- Seals the connector plate on the rear of an industrial robot's base against water (IP67), oil and coolant.
- The base has a window 470 by 130 mm with 15 mm corner radii. All sizes count from its centre.
- Round the window runs a machined rebate, 7.2 mm wide and 1.6 mm deep, open toward the window.
- A flat steel plate, 6.35 mm thick, is screwed down until it lands on the metal outside the rebate. Its screws stand 60 mm apart or less, all outside the rebate. Twelve M4 holes for the connectors' screws also go through it, centred on the window's upper and lower edges; those screws have O-rings under their heads.
- The plate comes off for service, and the seal should go back with it.
- 200 a year.

The plate lands on metal, so the rebate alone sets how far the seal is squeezed. A sheet 2 mm thick in a 1.6 mm rebate is squeezed by 0.4 mm, a fifth, however hard the screws are pulled. Nitrile rubber stands the oil and coolant.

The frame is 7 mm wide, 484 by 144 mm outside, which leaves 0.2 mm to the rebate's wall all round. Its inner edge follows the window. Rubber keeps its volume, so the squeezed section wants to be 7 × 2/1.6 = 8.75 mm wide; the open side toward the window gives it that room.

It is one closed frame, with no joint to leak and no screw holes, since the plate's screws pass outside it. The connectors' M4 holes reach 2 mm over its inner edge, and leave 5 mm of its width to seal there. At 200 a year it is laser-cut from sheet, without a die.

The base's rear wall is upright, and nothing in the rebate holds so soft a frame up: left free, its 470 mm top run sags far more than the rebate's 7.2 mm, into the window, where the plate would pinch it or miss it. So the frame is stuck to the rebate's floor with a thin smear of mineral grease, which nitrile stands. It weighs about 22 g and lies on 84 cm² of grease, which holds it until the plate is down. The smear is renewed each time the plate has been off.

The model, in CadQuery:

```python
"""Connector plate gasket. Y is up, and the window's centre lies at (0, 107); the face at Z = 0 is stuck to the rebate's floor with grease."""

import cadquery as cq

GASKET = 2


def slab(opening, height, inset=0):
    """A rounded rectangle (x0, x1, y0, y1, corner radius) extruded from the XY plane."""
    x0, x1, y0, y1, r = opening
    return (
        cq.Workplane("XY")
        .center((x0 + x1) / 2, (y0 + y1) / 2)
        .rect(x1 - x0 - 2 * inset, y1 - y0 - 2 * inset)
        .extrude(height)
        .edges("|Z")
        .fillet(r - inset)
    )


REAR_WINDOW = (-235, 235, 42, 172, 15)
width = 7

# A flat rubber frame round an opening; it lies in a rebate, inside the ring of screws.
gasket = slab(REAR_WINDOW, GASKET, inset=-width).cut(slab(REAR_WINDOW, GASKET))

result = gasket
```
